The holding brake of a servo motor grips a floating disc; this hub ties that disc to the shaft.

Datum is the shaft's shoulder, 22 across, with distances rearward. The shaft's seat is 20.04 and starts after a 1.3 relief. The disc has an internal spline made for twelve round teeth: 26 across the roots, 30 over the tips, tooth radius 1.7, with 0.07 play all round. Its web lies from 4.2 to 7.8 and must slide a few tenths. At both faces of the web the spline's mouth flares by 0.4 all round, over a depth of 0.4. The brake's armature does not turn, and its face is at 8.0. A fixed plate of 37 bore surrounds the front part.

Torque is 4.1 N m either way, with the shaft at rest. In assembly the disc is pushed on blind from the rear, up to 1 mm off centre. The hub must never creep on the shaft. Yearly number: 30,000.

Twelve round teeth would be slow to cut but cost nothing extra in a pressing tool, so the hub is sintered steel, with the bore ground to 20.

On the 20.04 seat it is 0.04 tight. That gives about 49 MPa over the 6.1 mm that bear, and 0.12 × 49 × π × 20² × 6.1 / 2 = 23 N m of grip against 4.1. Even if tolerances take away half of that, no key is needed.

The length is 7.4. It goes home on the shoulder and ends 0.6 short of the armature, which it must not rub. The disc still overlaps it by 3.2, of which 2.3 is at full tooth form. The teeth share 4.1 N m / 14 mm = 293 N, about 24 N each, which is light even for a resin disc.

Both ends have lead-ins that follow the tooth form: 0.2 smaller all round, then a 45° slope over 0.5. They guide the disc on blind, and with both ends alike the hub cannot be fitted the wrong way round.

The model, in build123d:

```python
"""Brake hub."""

from build123d import *

lead_in = 0.5
hub_seat_d = 20
splines = 12
spline_d = (26, 30)
spline_land = 0.2
hub_length = 7.4


def spline(play=0.0):
    """Twelve round teeth."""
    tooth_r = 1.7
    with BuildSketch() as outline:
        Circle(spline_d[0] / 2 + play)
        with PolarLocations(spline_d[1] / 2 - tooth_r, splines):
            Circle(tooth_r + play)
        fillet([v for v in outline.vertices() if abs(Vector(v).length - spline_d[0] / 2 - play) < 0.01], 0.6 - play)
    return outline.sketch


with BuildPart() as part:
    with BuildSketch(Plane.XY.offset(lead_in)):
        add(spline())
    extrude(amount=hub_length - 2 * lead_in)
    for z, way in ((lead_in, -1), (hub_length - lead_in, 1)):  # lead-ins that follow the teeth
        with BuildSketch(Plane.XY.offset(z)):
            add(spline(-spline_land))
        extrude(amount=way * lead_in, taper=45)
    Hole(hub_seat_d / 2)

result = part.part
```
